Design the sensing element of a 25 kg hanging scale. It joins a handle above to a tube below, on one vertical axis. Datum: its top face, on that axis.

- Above: two M4 screws, 4.5 mm left and right of the axis, reach 6.5 mm below the datum through 7 mm steel sleeves.
- Below: a steel shank, 11.96 mm across and 11.5 mm long, on a 19 mm collar. An M4 screw crosses it 6 mm above the collar, from front to back.
- Two 1 mm wires come down 6.8 mm in front of the axis and must get out forwards.
- Room: 32 wide, 20 deep, 40 mm high.

Load: 245 N rated, 368 N without damage, and 100 N sideways about 163 mm below the datum. Protect it above twice the rating. It carries two foil half-bridge gauges, 11 x 8 mm, under a coat 1.2 mm high, and should give about 1 mV/V at 245 N, whatever the slant. 30,000 a year.

Both ends must lie on one axis, so the beam is an S: a flexure 10 mm high between two arms, 30 mm long, 16 mm deep and 35 mm high in all. The material is 7075-T6 aluminium, sawn from flat bar, milled and anodised. Steel would strain about a third as much at the same webs.

Two 6 mm holes, 8 mm apart, leave webs of 2 mm. At 245 N each web sees 122.5 x 4 / 10.7 = 46 MPa, or 640 microstrain: about 1.1 mV/V over the gauges' area. The upper and lower faces each take a gauge, so that errors from a slanted pull cancel. The 3 mm slits leave room for the coats.

The lower arm is 12 mm thick, with a reamed 12 mm socket that takes side loads. Each arm's free end has a stepped hole for an M3 stop screw; set to 0.1 mm, the two screws take over at about 60 kg. A 6 mm well in the top lets the wires out at the front.

CAD program (CadQuery, mm):

```python
"""Load beam. A twin-hole bending beam between two arms. Each arm hangs free over one stop screw, and lands on its head in an overload.

Origin in the middle of the flexure, 15 mm below the top face. Names in _Z are heights in the whole scale; only their differences count here."""

import cadquery as cq

SEAT_Z = 166.5
M3 = 3
M3_CORE = 2.5
M3_DEPTH = 7
M4 = 4
M4_HOLE = 4.3
BEAM_L, BEAM_W, BEAM_H, BEAM_SLIT, TOP_ARM, FOOT_ARM = 30, 16, 10, 3, 7, 12
FLEX_D, FLEX_PITCH, FLEX_SLOT, ROOT_X = 6, 8, 4.4, 6.5
STOP_X, STOP_HOLE, STOP_WELL, STOP_LEDGE = 11.2, 3.3, 6, 3
SOCKET_D, SOCKET_CHAMFER, WIRE_WELL, WIRE_WELL_H = 12, 0.5, 6, 3
HANDLE_BOLTS = [(side * 4.5, 0) for side in (-1, 1)]
ARM_UP = BEAM_H / 2 + BEAM_SLIT
BEAM_Z = SEAT_Z - TOP_ARM - ARM_UP
CROSS_Z = BEAM_Z - ARM_UP - FOOT_ARM / 2
WIRE_Y = -6.8

top, foot = ARM_UP + TOP_ARM, ARM_UP + FOOT_ARM


def level(z, side=1):
    """A workplane at height z that faces up (side 1) or down (side -1)."""
    return cq.Workplane(cq.Plane(origin=(0, 0, z), xDir=(side, 0, 0), normal=(0, 0, side)))


beam = (
    cq.Workplane("XZ")
    .moveTo(0, (top - foot) / 2)
    .rect(BEAM_L, top + foot)
    .extrude(BEAM_W / 2, both=True)
    .pushPoints([(side * (ROOT_X - BEAM_L / 2), side * (BEAM_H + BEAM_SLIT) / 2) for side in (-1, 1)])
    .slot2D(BEAM_L + BEAM_SLIT, BEAM_SLIT)
    .cutThruAll()
    .pushPoints([(-FLEX_PITCH / 2, 0), (FLEX_PITCH / 2, 0)])
    .circle(FLEX_D / 2)
    .cutThruAll()
    .pushPoints([(0, 0)])
    .rect(FLEX_PITCH, FLEX_SLOT)
    .cutThruAll()
    .pushPoints([(0, CROSS_Z - BEAM_Z)])
    .circle(M4_HOLE / 2)
    .cutThruAll()
)

for side, arm in ((1, TOP_ARM), (-1, FOOT_ARM)):
    beam = (
        beam.copyWorkplane(level(side * (ARM_UP + arm), side))
        .pushPoints([(-STOP_X, 0)])
        .cboreHole(STOP_HOLE, STOP_WELL, arm - STOP_LEDGE, arm)
        .copyWorkplane(level(side * BEAM_H / 2, side))
        .pushPoints([(-STOP_X, 0)])
        .cboreHole(M3_CORE, M3, M3_DEPTH, M3_DEPTH + 1)
    )

beam = (
    beam.copyWorkplane(level(top))
    .pushPoints(HANDLE_BOLTS)
    .hole(M4, TOP_ARM)
    .pushPoints([(0, WIRE_Y)])  # the battery wires leave here, on the side that doesn't move
    .hole(WIRE_WELL, WIRE_WELL_H)
    .copyWorkplane(level(-foot, -1))
    .pushPoints([(0, 0)])
    .cskHole(SOCKET_D, SOCKET_D + 2 * SOCKET_CHAMFER, 90, FOOT_ARM)
)

result = beam
```
